A thumb presses this part to free a valve actuator's gears, then swings it sideways so that it stays down. Positions are in mm from the axis of the pin it sits on and from the floor of its pocket.

- Pin: 3 mm diameter, knurled where the button grips it, top at 10.5. It must grip for good. A spring pushes it up with 4 N at rest and 10 N when pressed.
- Stroke: 4.5 down to the pocket's floor, then 10° anticlockwise.
- Pocket corners: (-5.7, -9.5), (6.3, -9.5), (12.8, 21.7), (-9.2, 21.7), (-5.7, 1.7), with 0.6 of extra room all round. The cover's side wall ends at y = 14.2, and the pocket is open there.
- Cover's top: 11 above the floor.
- Ledge for locking: underside at 7.7, over x below -6 and y above 10.7.
- Damp plant rooms, -30 to 50 °C, beside mains parts. 10,000 a year.

The button is a long wedge, about 11 mm wide at the inner end and 17 mm at the outer, so a thumb finds it and the far end swings furthest. At 10° its rounded outer corner reaches about 2 mm under the ledge.

Its underside is 4.5 mm above the pocket's floor, so the floor ends the stroke. The top peaks at 13, 2 mm above the cover, and slopes down towards the outer end. Pressed, the slope passes just under the ledge, and the spring then holds it there.

It is injection moulded in flame-retardant PC-ABS, hollow from below with walls of 1.6 mm and 1° of draft, so the visible side is clean. A solid boss, 7 mm across, surrounds the pin. Its 2.92 mm hole grips the pin's 3 mm knurl over 6 mm of length. The knurl's crests bite up to 0.04 mm into the wall. A smooth pin would stretch the hole by 2.7% instead, and PC-ABS would creep or crack under that. The outer end stands 1.5 mm beyond the cover's side, where a finger can push it back.

The part in build123d (millimetres):

```python
"""Button. The origin is on the valve stem's axis, at the actuator's mounting face.

The pin's axis is at RELEASE, (-94.3, 18.8), and the pocket's floor at POCKET_Z, 85.
"""

from math import cos, radians, sin
from build123d import *

CUT = Mode.SUBTRACT


def polar(r, angle, about=(0, 0)):
    return about[0] + r * cos(radians(angle)), about[1] + r * sin(radians(angle))


BOX_Z = 29
PINION = 12
STAGES = [(1.5, 66, 0.1), (1, 60, 0.12), (0.7, 68, 0.15), (0.6, 66, 0.18), (0.6, 54, 0.2), (0.5, 56, 0.2)]
BEARINGS = [195, 200, 118, 67, 10, -50]  # the way from each wheel to its pinion
AXES = [(0, 0)]
for (module, count, _), way in zip(STAGES, BEARINGS):
    AXES.append(polar(module * (count + PINION) / 2, way, AXES[-1]))
RELEASE = AXES[4]
PINION_Z = [None, (31.6, 41.5), (38.5, 47.2), (31.6, 48), (46.5, 51.5), (41.2, 49), (48.5, 52.5)]
AXLE_D = [None, 6, 4, 3, 3, 3, 2.3]
STROKE = 4.5
MOD_X = (-141, -46.5)
BUTTON = [(-100, 34.5, 2), (-100, 9.5, 2.5), (-89, 9.5, 2.5), (-83, 34.5, 2)]
BUTTON_Z = (89.5, 98)
POCKET_Z = BUTTON_Z[0] - STROKE
ROD_D = AXLE_D[4]
KNURL_GRIP = 0.08
ROD_Z = (BOX_Z - 0.5, PINION_Z[4][1], POCKET_Z - 3.5, BUTTON_Z[1] - 2.5)  # its tip, shoulders and top


def upward(faces):
    return Sketch([f if f.normal_at().Z > 0 else -f for f in faces])


def outline(corners, grow=0):
    """A polygon of (x, y) or (x, y, radius) corners."""
    with BuildSketch() as s:
        Polygon(*(c[:2] for c in corners), align=None)
        for x, y, *radius in corners:
            if radius:
                fillet(s.vertices().sort_by_distance((x, y, 0))[0], radius[0])
        if grow:
            offset(amount=grow)
    return upward(s.faces())


def rectangle(xs, ys, *radius):
    return outline([(xs[i], ys[j], *radius) for i, j in ((0, 0), (1, 0), (1, 1), (0, 1))])


def circles(places, d):
    with BuildSketch() as s:
        with Locations(*places):
            Circle(d / 2)
    return s.sketch


def prism(sketch, z0, z1, draft=0, mode=Mode.ADD, plane=Plane.XY):
    """Extrudes a sketch from z0 to z1, up or down, narrowing by the draft."""
    solids = [Solid.extrude(f, (0, 0, z1 - z0)) for f in sketch.faces()]
    if draft:
        solids = [s.draft([f for f in s.faces() if abs(f.normal_at().Z) < 0.5], Plane.XY if z1 > z0 else -Plane.XY, draft) for s in solids]
    return add([s.moved(plane.location * Pos(0, 0, z0)) for s in solids], mode=mode)


low, top = BUTTON_Z
y = BUTTON[0][1]

def roof(drop):
    prism(outline([(0, 0), (y + 1, 0), (y + 1, top - 2.2 - drop), (y - 10, top - drop), (0, top - 1.5 - drop)]), MOD_X[0], 0, mode=Mode.INTERSECT, plane=Plane.YZ)

with BuildPart() as room:
    prism(outline(BUTTON, -1.6), low, top, 1)
    roof(1.8)
    prism(rectangle((MOD_X[0], RELEASE[0] + 3.5), (RELEASE[1] - 3.5, RELEASE[1] + 3.5), 3.3), top, low, 1, CUT)
with BuildPart() as p:
    prism(outline(BUTTON), low, top, 1)
    roof(0)
    add(room.part, mode=CUT)
    prism(circles([RELEASE], ROD_D - KNURL_GRIP), low, ROD_Z[3], mode=CUT)

result = p.part
```
